A slim servo motor has two bought stators in a row, and each needs a length of frame. One design must serve both places, 600 a year.

- Stator: 36 mm outside, 28 mm long, glued in and lined up by a 3 × 3 × 10 key. It gives off heat.
- The neighbouring frame parts are 45 mm round, widened to 51 mm at the tie bolts with a groove down each side, and enter each end with a 36 mm spigot, 1.5 mm long. Leave 0.5 mm between spigot and stator.
- Four M3 tie bolts run through, 22.5 mm to each side of the axis and 5.5 mm above and below it.
- A cable hood and a fitting sit on a flat, 28 mm wide and 20 mm from the axis. The hood's M2 screws are 8.2 mm to each side, 26 mm from the front end, and reach in 3 mm. The fitting's are 6.6 mm to each side, 19.8 mm from the front, and reach in 2.6 mm.

No screw may touch the stator. Oil mist.

Stator, spigots and gaps add up to 28 + 2 × (1.5 + 0.5) = 32 mm, which is the housing's length. A plain 36 mm bore runs right through, so it holds the stator and locates both neighbours at once.

The keyway also runs through, 3 mm wide and 1.6 mm deep. It lies opposite the flat, where 2.9 mm of wall remains; under the middle of the flat there is only 2 mm.

The M2 threads lie further out, where the wall is 4 mm thick at the hood's screws and 3.25 mm at the fitting's. The threads run through into the bore, but the screws, 3 and 2.6 mm deep, stop short of the stator. The heads of the hood's screws lie outside the hood, and oil mist could creep along their bare threads into the motor, so these screws go in with thread sealant. It is a low-strength one, so that the hood still comes off, and is renewed each time the screws go back in. The sides are squared out to carry the 3.4 mm tie-bolt holes and have a shallow groove each.

Aluminium 6061 carries the heat away and mills easily. An extrusion die for 600 short lengths a year would still leave the bore to be machined.

The model, in CadQuery:

```python
"""Stator housing."""

import math
import cadquery as cq


def both(x, y):
    return [(x, -y), (x, y)]


def four(x, y):
    return both(x, y) + both(-x, y)


LEAD = 0.3  # lead-in at holes, seats and spigots
CLEAR = {2: 2.4, 2.5: 2.7, 3: 3.4, 4: 4.5, 5: 5.5}
KEY = 3
KEY_PLAY = 0.1
FLANGE_THICK, LUG_THICK, NECK_LENGTH, TUBE_FLANGE_THICK = 12, 10, 14, 9
SENSOR_FLANGE_THICK, CASE_LENGTH, COVER_THICK, PLATE_THICK = 12, 63, 21, 17
REDUCER_LENGTH, ADAPTER_LENGTH = 53, 13
FRONT_BRACKET_LENGTH = 27
STACK_LENGTH = 32
MIDDLE_LENGTH = 17
Z_LUG = FLANGE_THICK
Z_NECK = Z_LUG + LUG_THICK
Z_TUBE_FLANGE = Z_NECK + NECK_LENGTH
Z_SENSOR_FLANGE = Z_TUBE_FLANGE + TUBE_FLANGE_THICK
Z_CASE = Z_SENSOR_FLANGE + SENSOR_FLANGE_THICK
Z_COVER = Z_CASE + CASE_LENGTH
Z_PLATE = Z_COVER + COVER_THICK
Z_REDUCER = Z_PLATE + PLATE_THICK
Z_ADAPTER = Z_REDUCER + REDUCER_LENGTH
Z_MOTOR = Z_ADAPTER + ADAPTER_LENGTH
Z_STACK_1 = Z_MOTOR + FRONT_BRACKET_LENGTH
Z_MIDDLE = Z_STACK_1 + STACK_LENGTH
Z_STACK_2 = Z_MIDDLE + MIDDLE_LENGTH
MOTOR_SIZE, FRAME_CORNER, HOOD_SEAT, SEAT_WIDTH = 45, 25.5, 20, 28
EAR_SCREWS = [(26.3, 0), (-26.3, 0)]
KEY_GROOVE = 7.2
TIE_BOLTS = four(22.5, 5.5)
STACK_SPIGOT = (36, 1.5)
STATOR_KEY_AT = (0, -STACK_SPIGOT[0] / 2)  # behind a tooth
Z_POWER_HOOD = 301.5
POWER_HOOD_SCREWS = four(8.2, (Z_STACK_2 - Z_STACK_1) / 2)  # M2, with low-strength thread sealant against oil mist
FITTING_SCREWS = [(6.6, 0), (-6.6, 0)]
FITTING_AT = 19.8


def frame_outline():
    """The motor's section: the ears cut back, and two facets that rise to a flat for the hoods."""
    corner = MOTOR_SIZE / math.sqrt(2) - FRAME_CORNER
    touch = MOTOR_SIZE / 2 / math.sqrt(2)
    return (
        cq.Workplane("XY")
        .moveTo(touch, -touch)
        .lineTo(FRAME_CORNER, -corner)
        .lineTo(FRAME_CORNER, corner)
        .lineTo(SEAT_WIDTH / 2, HOOD_SEAT)
        .lineTo(-SEAT_WIDTH / 2, HOOD_SEAT)
        .lineTo(-FRAME_CORNER, corner)
        .lineTo(-FRAME_CORNER, -corner)
        .lineTo(-touch, -touch)
        .threePointArc((0, -MOTOR_SIZE / 2), (touch, -touch))
        .close()
    )


def on_seat(places, z):
    """Points on the hoods' flat; the places are a hood's, whose middle lies at z."""
    return [(x, z - y) for x, y in places]


HOUSING_MOUTHS = on_seat([p for p in POWER_HOOD_SCREWS if p[1] > 0], Z_POWER_HOOD - Z_STACK_1) + on_seat(FITTING_SCREWS, FITTING_AT)
SEAT_THREAD = 5.5  # through the wall under the flat

bore = cq.Workplane("XY").circle(STACK_SPIGOT[0] / 2).extrude(STACK_LENGTH)
keyway = cq.Workplane("XY").center(*STATOR_KEY_AT).rect(KEY, KEY + 2 * KEY_PLAY).extrude(STACK_LENGTH)
grooves = cq.Workplane("XY").pushPoints(EAR_SCREWS).circle(KEY_GROOVE / 2).extrude(STACK_LENGTH)
tie_holes = cq.Workplane("XY").pushPoints(TIE_BOLTS).circle(CLEAR[3] / 2).extrude(STACK_LENGTH)
seat_holes = (
    cq.Workplane("XZ", origin=(0, HOOD_SEAT, 0))
    .pushPoints(HOUSING_MOUTHS)
    .circle(2 / 2)
    .extrude(SEAT_THREAD)
)

housing = (
    frame_outline()
    .extrude(STACK_LENGTH)
    .cut(bore)
    .edges(cq.selectors.RadiusNthSelector(0))
    .chamfer(LEAD)
    .cut(keyway)
    .cut(grooves)
    .cut(tie_holes)
    .cut(seat_holes)
)

result = housing
```
